The outer end of a mower's track sprocket turns on a fixed stub, and this part holds that stub. Datum: the sprocket hub's outer end is y = 0, outward positive; x = 0 is the sprocket's axis, which lies 138 mm above a steel pad, z = 0. The pad spans y = -30 to 12 and has M8 threads at x = ±88, y = -16. The stub has a 16 mm spigot that starts at y = 6 and is welded in. Its bearing, centred at y = -9, carries up to 720 N. The gearbox has two bearings of its own, so its case floats 2 mm every way across the shaft, and its bolts are tightened last, once this third bearing has centred the shaft. This one must be free to find its place 2 mm either way along y. The track passes round the axis at a radius of 96 mm. Two per mower, 2,000 a year, in mud.

The stub must stand 138 mm over the pad, inside the track's loop. An angle does this in one piece: 6 mm S235, laser cut and folded once, with the upright plate from y = 6 to 12. It tapers from 140 mm at the base to a 48 mm radius round the stub, half of what the track leaves.

The bearing is 18 mm from the plate's middle. A downward 720 N gives 13 N m. The plate is weakest beside the stub's hole, where 80 mm of width is left: 13,000 / (80 × 6² / 6) = 27 MPa.

The foot is 204 mm long, wider than the upright, so both bolts lie beside the plate and can be driven straight from above. Their holes are slots, 9 mm wide with 2 mm of travel each way along y, so the bearing settles before the bolts are tightened. A 16.2 mm hole takes the spigot for its weld.

CAD program (OpenSCAD, mm):

```openscad
// Sprocket support. Its outer face is y = 0 and its foot stands on z = 0.

$fn = 192;

PLATE_T = 6;
PAD_T = 10;
BEND_R = 8;
CLEAR = 9;
SPROCKET_Z = 290;
BEAM_TOP = 142;
PAD_L = 204;
PAD_W = 42;
SUPPORT_BASE = 140;
SUPPORT_R = 48;
SUPPORT_BOLT_X = 88;
SUPPORT_BOLT_IN = 28;
STUB_SPIGOT_D = 16;
SUPPORT_FLOAT = 2;

SUPPORT_H = SPROCKET_Z - BEAM_TOP - PAD_T;

half = SUPPORT_BASE / 2;
bend = BEND_R + PLATE_T;
corner_r = 4;
eps = 0.1;

function arc(centre, r, from, to, steps = 48) =
    [for (i = [0:steps])
        let (a = from + (to - from) * i / steps)
        centre + r * [cos(a), sin(a)]];

module panel(u0, u1, v0, v1, radius) {
    hull()
        for (u = [u0 + radius, u1 - radius], v = [v0 + radius, v1 - radius])
            translate([u, v]) circle(radius);
}

// The section of the bent sheet; u is y, v is z.
module folded() {
    polygon(concat(
        [[-PAD_W, 0]],
        arc([-bend, bend], bend, -90, 0),
        [[0, bend + 2], [-PLATE_T, bend + 2]],
        arc([-bend, bend], BEND_R, 0, -90),
        [[-PAD_W, PLATE_T]]
    ));
}

// The upright, tapering from the bend to the round head; u is x, v is z.
module upright() {
    difference() {
        hull() {
            translate([0, SUPPORT_H]) circle(SUPPORT_R);
            translate([-half, bend]) square([SUPPORT_BASE, 2]);
        }
        translate([0, SUPPORT_H]) circle(d = STUB_SPIGOT_D + 0.2);
    }
}

module slot(a, b, width) {
    hull()
        for (p = [a, b])
            translate(p) circle(d = width);
}

module support() {
    difference() {
        union() {
            translate([-half, 0, 0])
                rotate([90, 0, 90])
                    linear_extrude(SUPPORT_BASE) folded();
            rotate([90, 0, 0])
                linear_extrude(PLATE_T) upright();
            linear_extrude(PLATE_T)
                panel(-PAD_L / 2, PAD_L / 2, -PAD_W, -bend, corner_r);
        }
        for (s = [1, -1])
            translate([0, 0, -eps])
                linear_extrude(PLATE_T + 2 * eps)
                    slot([s * SUPPORT_BOLT_X, SUPPORT_FLOAT - SUPPORT_BOLT_IN],
                         [s * SUPPORT_BOLT_X, -SUPPORT_FLOAT - SUPPORT_BOLT_IN], CLEAR);
    }
}

support();
```
